The outer half of a wheel-drive housing, which is also the wheel's swinging arm on a snow robot; 60 a year. From the wheel axis and the joint face, z outward, it seats a 47 x 14 mm bearing at z 24 and a 40 x 7 mm shaft seal at z 41. At x -76.5 it seats a 28 x 8 mm bearing at z 19, and at x -218 a 14 mm pivot bush, with the eye's face at z 32. Inside turn a gear of 67 mm radius, up to z 14, and a pinion up to z 17. The other half has 5 mm dowels, 8 mm proud, at (63, 40) and (-121, -45), and M5 threads at (75, 0), (-180, 0), (34, ±67), (-40, ±67), (-96, ±52) and (-144, ±38). Wheel and gear load the large bearing with up to 2 kN. Outside is salt slush.

Two shafts and a pivot must line up with the other half, and any cover should fit any case. Sixty a year won't pay for a die, so it is milled from 6061-T6, with bearing seats, dowel hole and dowel slot cut in one set-up.

The dowel nearest the axle sits in a reamed hole and locates the cover. The other stands in a slot 6 mm long and 5.04 mm wide that points at the first: it stops rotation, but lets the 203 mm between them scatter.

The gear room is 19 mm deep with a radius of 69 mm, 2 mm clear of the large gear, under walls of 5 mm. Metal is added only where a seat needs depth: a nose of 31 mm radius for bearing and seal, with 7.5 mm round the bearing, a boss over the small bearing, and the pivot eye. On the large seat 2 kN is only 3 MPa. Inside corners of the outline are rounded to 6.5 mm for the cutter.

CAD program (FreeCAD, mm):

```python
"""Gear cover."""

import math
import FreeCAD as App
import Part
from FreeCAD import Vector

Z = Vector(0, 0, 1)
ORIGIN = Vector(0, 0, 0)
CLEAR = {3: 3.4, 4: 4.5, 5: 5.5, 6: 6.6, 8: 9, 10: 11, 12: 13}
BUSH_D = 14
LEAD_IN = 0.5
ARM_L = 218
FAST, SLOW = (1, 13, 82, 0.4), (1.5, 14, 88, 0.3)
COUNTER_X = -SLOW[0] * (SLOW[1] + SLOW[2]) / 2
MOTOR_X = COUNTER_X - FAST[0] * (FAST[1] + FAST[2]) / 2
CASE_ROOM, CASE_WALL, CASE_FILLET, CASE_LUG = (69, 37), 5, 6.5, 6.5
LID_ROOM, LID_TOP, LID_BOSS, LID_NOSE, LID_NOSE_R, LID_BOSS_R = 19, 24, 32, 50, 31, 19
LID_PIVOT = LID_BOSS
CASE_ARM_W, CASE_PIVOT_R = 36, 24
CASE_SCREWS = [(75, 0), (-180, 0), *((x, s * y) for x, y in ((34, 67), (-40, 67), (-96, 52), (-144, 38)) for s in (1, -1))]
CASE_DOWELS, DOWEL = [(63, 40), (-121, -45)], (5, 16)
DOWEL_SLOT_L, DOWEL_SLOT_PLAY, DOWEL_SLOT_DEPTH = 6, 0.04, 9  # the first dowel locates the cover; the second stands in a slot and only clocks it
OUTER_BEARING = (20, 47, 14, 28.6)
COUNTER_BEARING = (12, 28, 8, 17.1)
OUTER_BEARING_Z, SEAL, SEAL_Z = 24, (25, 40, 7), 41


def rod(d, start, way, length):
    return Part.makeCylinder(d / 2, length, Vector(start), way)


def across(d, middle, way, length=120):
    """A hole right through, to both sides of its middle."""
    return rod(d, Vector(middle) - way * (length / 2), way, length)


def lead_in(d, mouth, way, size=LEAD_IN):
    """Chamfers the mouth of a seat."""
    return Part.makeCone(d / 2 + size, d / 2, size, Vector(mouth), way)


def band(*circles):
    """The outline that a band takes round circles (x, y, r), listed counter-clockwise."""
    corners = []
    for (x0, y0, r0), (x1, y1, r1) in zip(circles, circles[1:] + circles[:1]):
        out = math.atan2(y1 - y0, x1 - x0) - math.acos((r0 - r1) / math.hypot(x1 - x0, y1 - y0))
        corners.append((out, Vector(x0 + r0 * math.cos(out), y0 + r0 * math.sin(out), 0), Vector(x1 + r1 * math.cos(out), y1 + r1 * math.sin(out), 0)))
    edges = []
    for (x, y, r), (before, _, arrives), (after, leaves, reaches) in zip(circles, corners[-1:] + corners, corners):
        half = before + (after - before) % math.tau / 2
        edges.append(Part.Arc(arrives, Vector(x + r * math.cos(half), y + r * math.sin(half), 0), leaves).toShape())
        edges.append(Part.LineSegment(leaves, reaches).toShape())
    return Part.Face(Part.Wire(edges))


def case_room():
    return band((0, 0, CASE_ROOM[0]), (MOTOR_X, 0, CASE_ROOM[1]))


def case_outline():
    """The gear case seen along the axle: wall, screw lugs and the arm to the pivot."""
    # drawn larger by the fillet, then offset in again: this rounds the inside corners for the cutter
    grow = CASE_FILLET
    wall = band((0, 0, CASE_ROOM[0] + CASE_WALL + grow), (MOTOR_X, 0, CASE_ROOM[1] + CASE_WALL + grow)).extrude(Z)
    parts = [rod(2 * (CASE_LUG + grow), (x, y, 0), Z, 1) for x, y in CASE_SCREWS + CASE_DOWELS]
    parts.append(rod(2 * (CASE_PIVOT_R + grow), (-ARM_L, 0, 0), Z, 1))
    parts.append(Part.makeBox(ARM_L + MOTOR_X, CASE_ARM_W + 2 * grow, 1, Vector(-ARM_L, -CASE_ARM_W / 2 - grow, 0)))
    plan = wall.multiFuse(parts).removeSplitter()
    bottom = [f for f in plan.Faces if abs(f.CenterOfMass.z) < 0.001][0]
    return bottom.makeOffset2D(-grow)


def bearing_pocket(bearing, x, mouth, way, depth):
    """A seat that bears on the outer ring only."""
    return [
        rod(bearing[1], (x, 0, mouth), way, depth),
        rod(bearing[3] + 4, (x, 0, mouth), way, depth + 1.5),
        lead_in(bearing[1], (x, 0, mouth), way),
    ]


def dowel_slot():
    """The cover's seat for the second dowel. It points at the first, so the distance between the two may scatter."""
    (x0, y0), (x1, y1) = CASE_DOWELS
    width = DOWEL[0] + DOWEL_SLOT_PLAY
    angle = math.atan2(y0 - y1, x0 - x1)
    dx = (DOWEL_SLOT_L - width) / 2 * math.cos(angle)
    dy = (DOWEL_SLOT_L - width) / 2 * math.sin(angle)
    return band((x1 - dx, y1 - dy, width / 2), (x1 + dx, y1 + dy, width / 2))


cover = case_outline().extrude(Z * LID_TOP)
for boss in (
    rod(2 * CASE_PIVOT_R, (-ARM_L, 0, 0), Z, LID_PIVOT),
    rod(2 * LID_NOSE_R, ORIGIN, Z, LID_NOSE),
    rod(2 * LID_BOSS_R, (COUNTER_X, 0, 0), Z, LID_BOSS),
):
    cover = cover.fuse(boss).removeSplitter()

cuts = [
    case_room().extrude(Z * LID_ROOM),
    rod(OUTER_BEARING[1], ORIGIN, Z, OUTER_BEARING_Z + OUTER_BEARING[2]),
    across(SEAL[1] - 4, ORIGIN, Z),
    rod(SEAL[1], (0, 0, SEAL_Z), Z, LID_NOSE),
    lead_in(OUTER_BEARING[1], Z * LID_ROOM, Z),
    lead_in(SEAL[1], Z * LID_NOSE, Z * -1),
    *bearing_pocket(COUNTER_BEARING, COUNTER_X, LID_ROOM, Z, COUNTER_BEARING[2]),
    across(BUSH_D, (-ARM_L, 0, 0), Z),
    lead_in(BUSH_D, (-ARM_L, 0, LID_PIVOT), Z * -1),
]
for x, y in CASE_SCREWS:
    cuts.append(across(CLEAR[5], (x, y, 0), Z))
cuts.append(across(DOWEL[0], (*CASE_DOWELS[0], 0), Z))
cuts.append(across(DOWEL[0] - 0.2, (*CASE_DOWELS[1], 0), Z))
cuts.append(dowel_slot().extrude(Z * DOWEL_SLOT_DEPTH))
for tool in cuts:
    cover = cover.cut(tool)

result = cover.removeSplitter()
Part.show(result)
```
